- Keeps a soft fibre collar in place round the tube opening, at both ends of both halves of a split furnace.
- Datum: tube axis on the parting plane; z = 0 is the chamber's end plate.
- Collar: 135 mm deep, 256 mm wide, 25.5 mm high, with a half-round mouth of 128 mm diameter. Its side and back edges have 1.5 mm chamfers on the face away from the end plate. It must not be crushed.
- The end plate has M4 threads at x = 50 and 122, y = ±115; the collar has 5.5 mm holes there.
- Fibre meets fibre at x = 0, before any metal.
- Room: a hoist's foot stands at x = 144, and support posts at y = ±133.5.
- At the lower end the collar's weight rests on this part.
- The opening leads to a 1,200 °C cavity. Outer surfaces should stay below 70 °C.
- Yearly need: 240.

A shallow cap over the collar holds it on all outer sides, and four sleeves in it take the screw load. It is laser-cut and folded from 1.5 mm DC01, the sleeves are welded in, and it is then powder-coated black.

- **Height:** the flanges are 27 mm high, which leaves 25.5 mm inside, the collar's own height. They land on the end plate, but the screws stand 14 mm inside them. At 1 N m an M4 screw pulls about 1,250 N. Without sleeves, on the 85 mm of top plate that serves a front screw, that is 17,500 N mm and about 550 MPa, while DC01 yields at about 200 MPa. The plate then sags and crushes the fibre.
- **Sleeves:** so each screw runs in a turned mild steel sleeve, 8 mm outside, 5.5 mm inside and 27 mm long, which stands on the end plate. It passes through the top plate and is welded there from outside and ground flush, so no weld bead presses on the fibre. The screw's head bears on the sleeve, whose 26.5 mm² carry the 1,250 N at about 47 MPa. The collar's designer is asked to widen its four screw holes from 5.5 to 8.5 mm, to let the sleeves through.
- **Plan:** 260 mm wide and reaching x = 137, it leaves the collar 0.5 mm at the sides and back. It also clears the posts by 3.5 mm and the hoist's foot by 7 mm.
- **Mouth:** its 132 mm opening keeps the steel edge 2 mm behind the fibre's, away from the tube.
- **Parting edge:** it stops at x = 1, so the fibre closes first.
- **Corners:** the side flanges run on to the back flange's outer face, which narrows each corner gap to 2 mm.

The rim round the mouth may still exceed 70 °C; that is to be tested.

The model, in CadQuery:

```python
"""End retainer."""

import cadquery as cq

THIN = 1.5
BEND_R = 2
WIDE = {3: 4, 4: 5.5, 5: 6.5, 6: 8, 8: 10}  # across bends and welds
BOTH = (-1, 1)
SEAM = 1
MOUTH_D = 128
RETAINER_X, RETAINER_Y, RETAINER_H = 137, 130, 27
RETAINER_SCREWS = [(x, s * 115) for x in (50, 122) for s in BOTH]
SLEEVE_D = 8  # the collar's holes are to be 8.5


def block(x0, x1, y0, y1, z0, z1):
    return cq.Workplane("XY", origin=(min(x0, x1), min(y0, y1), min(z0, z1))).box(
        abs(x1 - x0), abs(y1 - y0), abs(z1 - z0), centered=False
    )


bend = THIN + BEND_R

# top plate with the two side flanges
side_end = RETAINER_X - bend
side_inner = RETAINER_Y - THIN
sides = (
    block(SEAM, side_end, -RETAINER_Y, RETAINER_Y, 0, RETAINER_H)
    .edges("|X and >Z")
    .fillet(bend)
    .cut(
        block(SEAM, side_end, -side_inner, side_inner, 0, RETAINER_H - THIN)
        .edges("|X and >Z")
        .fillet(BEND_R)
    )
)

# top plate with the end flange
end_y = RETAINER_Y - bend
end = (
    block(SEAM, RETAINER_X, -end_y, end_y, 0, RETAINER_H)
    .edges("|Y and >X and >Z")
    .fillet(bend)
    .cut(
        block(SEAM, RETAINER_X - THIN, -end_y, end_y, 0, RETAINER_H - THIN)
        .edges("|Y and >X and >Z")
        .fillet(BEND_R)
    )
)

body = sides.union(end)
for s in BOTH:  # the side flanges close the corners
    body = body.union(
        block(side_end, RETAINER_X, s * RETAINER_Y, s * side_inner, 0, RETAINER_H - bend - 1)
    )

# sleeves, welded into the top plate: they carry the screw load to the end plate, past the fibre
sleeves = cq.Workplane("XY").pushPoints(RETAINER_SCREWS).circle(SLEEVE_D / 2).extrude(RETAINER_H)
body = body.union(sleeves)

mouth = cq.Workplane("XY").circle((MOUTH_D + 4) / 2).extrude(RETAINER_H)
screws = cq.Workplane("XY").pushPoints(RETAINER_SCREWS).circle(WIDE[4] / 2).extrude(RETAINER_H)

result = body.cut(mouth).cut(screws)
```
